Six coil springs centre the tilting barrel of a deburring spindle. This part closes their rear ends and passes the setting force on to them from three push pins. The datum is the face on which the springs press.

Requirements:
- Springs: 9 mm outside, 7.2 mm inside, on a 43 mm circle every 60 degrees from 0. Each pushes with up to 31 N and must stay in place.
- Push pins: on the other side, same circle, at 0, 120 and 240 degrees. Each has a 4.8 mm shoulder and a tenon 3.03 mm across and 4 mm long, and must stand square without other support while the tool is built.
- The part slides 10 mm along the axis in a 55 mm bore. Screw heads inside reach out to a 34 mm circle.
- At the tightest setting the pocketed ring in front comes within 4.3 mm of the datum.
- Light oil, no chips. 500 a year.

A flat ring does it, 54 mm outside and 34.6 mm inside, which clears the bore by 0.5 mm and the screw heads by 0.3 mm a side. I part it from 6061-T6 tube and mill the front face down around six spigots.

The spigots are 6.8 mm across and 2.5 mm high, so the springs slip on with 0.2 mm a side, and a 0.4 mm chamfer leads them on. They stay 1.8 mm short of the ring in front.

The plate is only 1.8 mm thick, too little to hold a pin square. Three of the spigots lie in line with the pins, so I run the 3 mm reamed holes right through them. That gives 4.3 mm of depth, and the 4 mm tenon doesn't stick out into the spring. A small countersink clears the pin's corner.

Three springs push straight against pins. The others load the 37 mm spans between them: 31 × 37 / 4 = 290 N mm on a 9.7 × 1.8 mm section is roughly 55 MPa, which this alloy carries easily.

CAD program (FreeCAD, mm):

```python
"""Spring plate."""

import math

import FreeCAD as App
import Part
from FreeCAD import Vector

SPRINGS = 6
SPRING_PCD = 43
SPIGOT_D = 6.8
SPIGOT_L = 2.5
SPRING_LEAD_IN = 0.4
SPRING_PLATE_D, SPRING_PLATE_BORE, SPRING_PLATE_T = 54, 34.6, 1.8
PUSH_PINS = 3
PUSH_TENON_D = 3


def circle(pcd, count, first=0):
    angles = [math.radians(first + k * 360 / count) for k in range(count)]
    return [(pcd / 2 * math.cos(a), pcd / 2 * math.sin(a)) for a in angles]


def ring(d, bore, length):
    return Part.makeCylinder(d / 2, length).cut(Part.makeCylinder(bore / 2, length))


SPRING_AT = circle(SPRING_PCD, SPRINGS)
PUSH_PIN_AT = circle(SPRING_PCD, PUSH_PINS)

plate = ring(SPRING_PLATE_D, SPRING_PLATE_BORE, SPRING_PLATE_T)
spigots = [Part.makeCylinder(SPIGOT_D / 2, SPIGOT_L, Vector(x, y, -SPIGOT_L)) for x, y in SPRING_AT]
plate = plate.multiFuse(spigots).removeSplitter()
plate = plate.makeChamfer(SPRING_LEAD_IN, [e for e in plate.Edges if e.CenterOfMass.z < -SPIGOT_L + 0.01])

sink_r = PUSH_TENON_D / 2 + 0.3
for x, y in PUSH_PIN_AT:
    hole = Part.makeCylinder(PUSH_TENON_D / 2, SPIGOT_L + SPRING_PLATE_T + 2, Vector(x, y, -SPIGOT_L - 1))
    sink = Part.makeCone(0, sink_r, sink_r, Vector(x, y, SPRING_PLATE_T - sink_r))
    plate = plate.cut(hole).cut(sink)

result = plate
Part.show(result)
```
